- Upright support inside the round drum of a buffet warmer. It ties drum wall, leg, heater tray and bottom cover together; four to a warmer, 16,000 a year.
- Datum: the cover's top face, and the drum's upright axis.
- Drum wall: inside radius 179.2 mm. Two M5 screws come from inside, 13 and 35 mm up, and clamp the wall to a leg outside.
- Cover: bears from below at height 0. An M4 screw enters from underneath at radius 166 mm, when nobody can reach inside any more.
- Tray: its underside lies at 79 mm. A 3.5 mm screw goes up at radius 154 mm, through the tray into a plastic ring.
- Load: 45 N down from the tray, whose underside is flat from radius 133 mm outwards. The tray is stiff and holds the top in place sideways.
- Spilled salty food can creep in at the leg screws.

Everything the stay joins lies in one upright plane, so a single strip bent to a C does it: a wall against the drum, a 20 mm toe on the cover and a 36 mm arm under the tray.

It is 304 stainless, since salty spills can reach it. The strip is 16 mm wide and 2 mm thick. With 45 N at the arm's inner end, the corner sees 45 x 35 / 10.7 = about 150 MPa, below the 205 MPa at which 304 yields.

At 16,000 a year it is blanked and pierced in one stroke, then both flanges are bent at an inside radius of 2 mm, one thickness. The wall's outer face stands at radius 179, 0.2 mm inside the drum.

The toe has a 5.4 mm hole for a pressed-in M4 clinch nut, because the cover's screw has to find a fixed thread. The nut must be the hardened kind made for stainless sheet. The leg screws get 5.5 mm holes, the ring screw 4 mm.

The part in CadQuery (millimetres):

```python
"""Stay. Backs a leg, and carries the tray and ring above and the cover below.

The origin is level with the cover's top face and in line with the wall's outer face, at radius 179;
x points away from the drum's axis, z up. LEG_SCREW_Z, TRAY_Z and STAY_Z are heights above the floor under the warmer.
"""

import cadquery as cq

SHELL_R = 180
LEG_SCREW_Z = (57, 79)
RING_BOSS_R = 154
TRAY_Z = 118.5
TRAY_STEP = 4.5
STAY_R, STAY_T, STAY_W, STAY_Z, STAY_ARM, STAY_TOE = SHELL_R - 1, 2, 16, 44, 36, 20
STAY_H = TRAY_Z + TRAY_STEP - STAY_Z
COVER_SCREW_R = 166
CLINCH_D = 5.4


stay = (
    cq.Workplane("XZ")
    .moveTo(-STAY_TOE, 0)
    .lineTo(-2 * STAY_T, 0)
    .tangentArcPoint((2 * STAY_T, 2 * STAY_T))
    .lineTo(0, STAY_H - 2 * STAY_T)
    .tangentArcPoint((-2 * STAY_T, 2 * STAY_T))
    .lineTo(-STAY_ARM, STAY_H)
    .lineTo(-STAY_ARM, STAY_H - STAY_T)
    .lineTo(-2 * STAY_T, STAY_H - STAY_T)
    .tangentArcPoint((STAY_T, -STAY_T))
    .lineTo(-STAY_T, 2 * STAY_T)
    .tangentArcPoint((-STAY_T, -STAY_T))
    .lineTo(-STAY_TOE, STAY_T)
    .close()
    .extrude(STAY_W / 2, both=True)
)

stay = (
    stay
    .copyWorkplane(cq.Workplane("YZ"))
    .pushPoints([(0, z - STAY_Z) for z in LEG_SCREW_Z])
    .hole(5.5, 6)
    .copyWorkplane(cq.Workplane("XY", origin=(0, 0, STAY_T)))
    .pushPoints([(COVER_SCREW_R - STAY_R, 0)])
    .hole(CLINCH_D, 6)
    .copyWorkplane(cq.Workplane("XY", origin=(0, 0, STAY_H)))
    .pushPoints([(RING_BOSS_R - STAY_R, 0)])
    .hole(4, 6)
)

result = stay
```
